Design the jaw plate that joins a gripper finger to its two sliding rods. Take the line of the two M5 finger screws, 25 mm apart, as datum. A rack is fixed 40.5 mm above it and 11.3 mm to one side; a piston rod 24 mm above it and 12.5 mm to the other. Both have M6 ends reaching 15 mm past the inner face, threaded from 6.5 mm on, and 12 x 1.2 mm washers that must lie flush. Each is held by a 6 mm high locknut, 10 mm across flats, on a 0.5 mm spring washer. The rack's 8 mm neck, 4.5 mm long with flats 6.32 mm apart and parallel to the datum line, must not turn. At the mirrored places a 10 mm and an 8 mm rod tail pass through freely at each closing. The finger may see 170 N along the rods, 40 mm below the datum. The machine's mounting plate lies 50 mm above it. We need 6,000 a year.

The plate has one constant side view, so it is sawn from a stepped 6061-T6 profile and all holes are drilled from the inner face; the nut recesses are cut from the outer one. It is 13 mm thick at the rods and 9 mm at the fingers. At the step the load gives 170 x 51 mm = 8.7 N m, or 15 MPa over a width of 43 mm.

Nut recesses 5.5 mm deep put the nut seats 7.5 mm from the inner face, so the threads reach right through the nuts. Washer recesses 1.2 mm deep bring the rods' shoulders level with the inner face. A 6.4 mm slot takes the flats of the rack's neck with 0.08 mm of play, so the rack cannot turn.

The rod tails enter 11 and 9 mm holes at every closing. These leave 0.5 mm all round and have 0.7 mm chamfers on the entry side. The top edge stays 0.5 mm below the mounting plate.

CAD program (build123d, mm):

```python
"""Jaw. The origin is the middle of the tip's inner edge, 8 mm below the line of the finger screws; X points outward along the rods, Z up."""

from build123d import *

HEIGHT = 58  # mounting face to jaw tips
RACK_DROP, BORE_DROP = 9.5, 26  # rack and cylinder axes, below the mounting face
RACK_Y, BORE_Y = 11.3, 12.5  # the same, from the middle
FINE_EDGE = 0.2
EDGE = 0.3
M5 = (5, 0.8)
JAW_W, JAW_H, JAW_T, TIP_T, TIP_L = 43, 57.5, 13, 9, 19
FINGER_PITCH, FINGER_Z = 25, 8  # M5 for the user's fingers
SPIGOT_HOLE_D, NUT_RECESS_D, NUT_RECESS_DEPTH = 6.2, 15, 5.5
WASHER_RECESS_D = 12.2
KEY_SLOT_L, KEY_SLOT_W, KEY_SLOT_R, KEY_SLOT_DEPTH = 9.2, 6.4, 2, 4.8  # takes the flats of the rack's neck
RACK_PASS_D, ROD_PASS_D, PASS_CHAMFER = 11, 9, 0.7  # the other jaw's tails run through these
WASHER_T = 1.2
BOTH = (1, -1)
RACK_Z, BORE_Z = HEIGHT - RACK_DROP, HEIGHT - BORE_DROP
RACK_SEAT, ROD_SEAT = (-RACK_Y, RACK_Z), (BORE_Y, BORE_Z)  # y, z on the jaw
RACK_PASS, ROD_PASS = (RACK_Y, RACK_Z), (-BORE_Y, BORE_Z)
FINGER_HOLES = [(side * FINGER_PITCH / 2, FINGER_Z) for side in BOTH]


def half_section(points, at=Plane.XY):
    """A sketch of (diameter, z) corners, beside the z axis of the plane at."""
    with BuildSketch(Plane(at.origin, x_dir=at.x_dir, z_dir=-at.y_dir)) as sketch:
        Polygon(*[(d / 2, z) for d, z in points], align=None)
    return sketch.sketch


def bore(mouth, inward, *points):
    """Cuts a round hole of (diameter, depth) corners."""
    d, depth = points[-1]
    floor = [(0, depth)] if d else []
    revolve(half_section([(0, 0), *points, *floor], Plane(mouth, z_dir=inward)), Axis(mouth, inward), mode=Mode.SUBTRACT)


def mouth_of(d, size=EDGE):
    return [(d + 2 * size, 0), (d, size)]


JAW_OUTLINE = [(0, 0), (TIP_T, 0), (TIP_T, TIP_L), (JAW_T, TIP_L), (JAW_T, JAW_H), (0, JAW_H)]  # x, z


def jaw_section():
    """The stepped profile of the jaw, across Y."""
    with BuildSketch() as outline:
        Polygon(*JAW_OUTLINE, align=None)
        chamfer([v for v in outline.vertices() if (round(v.X, 1), round(v.Y, 1)) != (TIP_T, TIP_L)], EDGE)
    return outline.sketch


with BuildPart() as jaw:
    extrude(Plane.XZ * jaw_section(), JAW_W / 2, both=True)
    sides = jaw.faces().filter_by(Axis.Y)
    chamfer(sides.edges(), FINE_EDGE)
    outward, floor = (1, 0, 0), JAW_T - NUT_RECESS_DEPTH
    # two seats, each with a recess for the seating washer inside and for the nut outside
    for y, z in (RACK_SEAT, ROD_SEAT):
        bore((0, y, z), outward, *mouth_of(WASHER_RECESS_D), (WASHER_RECESS_D, WASHER_T), (SPIGOT_HOLE_D + 2 * EDGE, WASHER_T), (SPIGOT_HOLE_D, WASHER_T + EDGE),
             (SPIGOT_HOLE_D, floor), (NUT_RECESS_D, floor), (NUT_RECESS_D, JAW_T - EDGE), (NUT_RECESS_D + 2 * EDGE, JAW_T))
    # the slot that keys the rack, with its lead-in
    for grown, depth, taper in ((0, KEY_SLOT_DEPTH - WASHER_T, 0), (EDGE, EDGE, 45)):
        with BuildSketch(Plane.YZ.offset(WASHER_T)):
            with Locations(RACK_SEAT):
                RectangleRounded(KEY_SLOT_L + 2 * grown, KEY_SLOT_W + 2 * grown, KEY_SLOT_R + grown)
        extrude(amount=depth, taper=taper, mode=Mode.SUBTRACT)
    # two passages for the other jaw's tails
    for (y, z), d in ((RACK_PASS, RACK_PASS_D), (ROD_PASS, ROD_PASS_D)):
        bore((0, y, z), outward, *mouth_of(d, PASS_CHAMFER), (d, JAW_T - EDGE), (d + 2 * EDGE, JAW_T))
    for y, z in FINGER_HOLES:
        bore((0, y, z), outward, *mouth_of(M5[0]), (M5[0], TIP_T - EDGE), (M5[0] + 2 * EDGE, TIP_T))

result = jaw.part
```
